Each hull of a one-metre catamaran is two thin plastic halves that meet along the keel. This part closes and backs that seam inside the forward bottom.

- It runs from the stem piece at y 115 to the foil trunk's foot at y 406 (mm aft of the bow).
- Outside of the keel, height z: 211 at y 115, 209 at 150, 204 at 230, 199 at 330, 197 at 406. The wall is 0.9 mm; allow 0.1 for glue. The seam gap is 0.15 mm.
- Six millimetres off the centreline the bottom has risen by about 7 mm at the fore end and 1 mm at the aft end.
- A 2 mm plywood bulkhead stands at y 342 to 344. Its foot is level at z 204 for 5 mm either side of the centreline, and has to be located fore and aft. Beyond that a 6 mm drain hole on each side, centred 8 mm off the centreline at z 203, breaks into the foot and lets the bilge water through.
- The boat, 30 N, may be set down on this keel.
- Bilge water must drain past it. Two a year.

The underside has to follow a bottom that changes from a vee to nearly flat, so I print it in PA12 straight from the hull's inner surface. Bending a strip to fit would leave uneven glue.

In section it's a T. The flange is 12 mm wide and 1 mm thick, which laps each half shell by about 6 mm. A web 1.2 mm thick stands on it, up to about 6 mm above the outside of the keel, and stiffens the thin bottom when the boat is set down.

At the bulkhead the web grows into a saddle, 5 mm long and the full 12 mm wide. Its floor is at z 204, and walls 3 mm high stand ahead and behind. The slot is 2.2 mm for 2 mm plywood, so there is 0.1 mm of glue on each face. Elsewhere the part stays narrow, and water runs along both sides.

CAD program (build123d, mm):

```python
"""Fore keelson."""

import functools
import math
from build123d import *

WALL = 0.9
GLUE_LINE = 0.1
INSIDE = WALL + GLUE_LINE
LINES_TOP, LINES_LAP = 322, 5  # the hull's surface runs on past the sheer and the centre plane
STATIONS = [(-12, 221, 34, -3, 3.6, 0), (-5, 220, 41, 2, 3.6, 5), (8, 219, 53, 5.5, 3.4, 8), (36, 216, 79, 10, 2.8, 12), (85, 212, 118, 16, 2.3, 11),
            (150, 208, 172, 24, 2.2, 4), (230, 203, 240, 33, 2.2, 1), (330, 199, 330, 41, 2.3, 0), (450, 196, 450, 47, 2.4, 0),
            (580, 197, 580, 48, 2.5, 0), (720, 203, 720, 46, 2.5, 0), (860, 212, 860, 41, 2.5, 0), (1010, 225, 1010, 33, 2.5, 0)]
LEVELS = (0.002, 0.012, 0.035, 0.075, 0.14, 0.23, 0.35, 0.5, 0.64, 0.76, 0.86, 0.94, 0.998)
PAD_AT = {"fore": (230, 352), "aft": (236, 861)}
HARD_POINT = (60, 16, 12)
PLY = 2
BULKHEAD_Y = {"Fore bulkhead": PAD_AT["fore"][1] - HARD_POINT[1] / 2 - PLY, "Mid bulkhead": 510, "Fore rib": 624, "Aft rib": 738,
              "Aft bulkhead": PAD_AT["aft"][1] - HARD_POINT[1] / 2 - PLY}
KEELSON_W, KEELSON_T, KEELSON_WEB, KEELSON_H, SADDLE = 12, 1, 1.2, 7, (5, 3, 5)  # saddle: its floor over the keel, depth and length
STEM_END = 115
TRUNK_SHOE = (406, 496)
X = Vector(1, 0, 0)
CUT, KEEP = Mode.SUBTRACT, Mode.INTERSECT


def slab(x0, x1, y0, y1, z0, z1, mode=Mode.ADD):
    with Locations((x0, y0, z0)):
        Box(x1 - x0, y1 - y0, z1 - z0, align=Align.MIN, mode=mode)


def station_points(row, inset):
    keel_y, keel_z, top_y, breadth, full, tumble = row
    plane = Plane((0, keel_y, keel_z), x_dir=X, z_dir=(0, keel_z - LINES_TOP, top_y - keel_y))
    height = math.hypot(top_y - keel_y, LINES_TOP - keel_z)
    spot = lambda v: Vector((breadth + LINES_LAP) * (1 - (1 - v) ** full) ** (1 / full) - LINES_LAP - tumble * v ** 8, v * height)
    ways = [(spot(v + 0.001) - spot(v - 0.001)).normalized() for v in LEVELS]
    return [plane.from_local_coords(spot(v) + Vector(-way.Y, way.X) * inset) for v, way in zip(LEVELS, ways)]


def faired(points):
    return Face.make_surface_from_array_of_points(points, tol=0.02, min_deg=3, max_deg=3)


@functools.cache
def half_body(inset=0.0):
    """All that lies inboard of the port surface of a hull, moved in by inset."""
    return Solid.extrude(faired([station_points(row, inset) for row in STATIONS]), -X * 110)


def keel(y):
    (y0, z0, *_), (y1, z1, *_) = next((a, b) for a, b in zip(STATIONS, STATIONS[1:]) if y <= b[0])
    return round(z0 + (z1 - z0) * (y - y0) / (y1 - y0))


def keel_strap(y0, y1):
    """The port half of a T that laps the keel seam, with a saddle for each bulkhead; its underside is still to be faired."""
    spine = [y0, *(row[0] for row in STATIONS if y0 < row[0] < y1), y1]
    with BuildPart() as strap:
        slab(0, KEELSON_W / 2, y0, y1, 180, 240)
        add(half_body(INSIDE + KEELSON_T), mode=CUT)
        with BuildSketch(Plane.YZ):
            Polygon((y1, 180), *[(y, keel(y) + KEELSON_H) for y in spine[::-1]], (y0, 180), align=None)
        extrude(amount=KEELSON_WEB / 2, dir=X)
        for y in (y for y in BULKHEAD_Y.values() if y0 < y < y1):
            seat, middle = keel(y) + SADDLE[0], y + PLY / 2
            slab(0, KEELSON_W / 2, middle - SADDLE[2] / 2, middle + SADDLE[2] / 2, 180, seat + SADDLE[1])
            slab(0, KEELSON_W / 2, y - GLUE_LINE, y + PLY + GLUE_LINE, seat, 240, CUT)
    return strap.part


y0 = STEM_END
y1 = TRUNK_SHOE[0]

with BuildPart() as keelson:
    add(keel_strap(y0, y1))
    add(half_body(INSIDE), mode=KEEP)
    mirror(about=Plane.YZ)

result = keelson.part
```
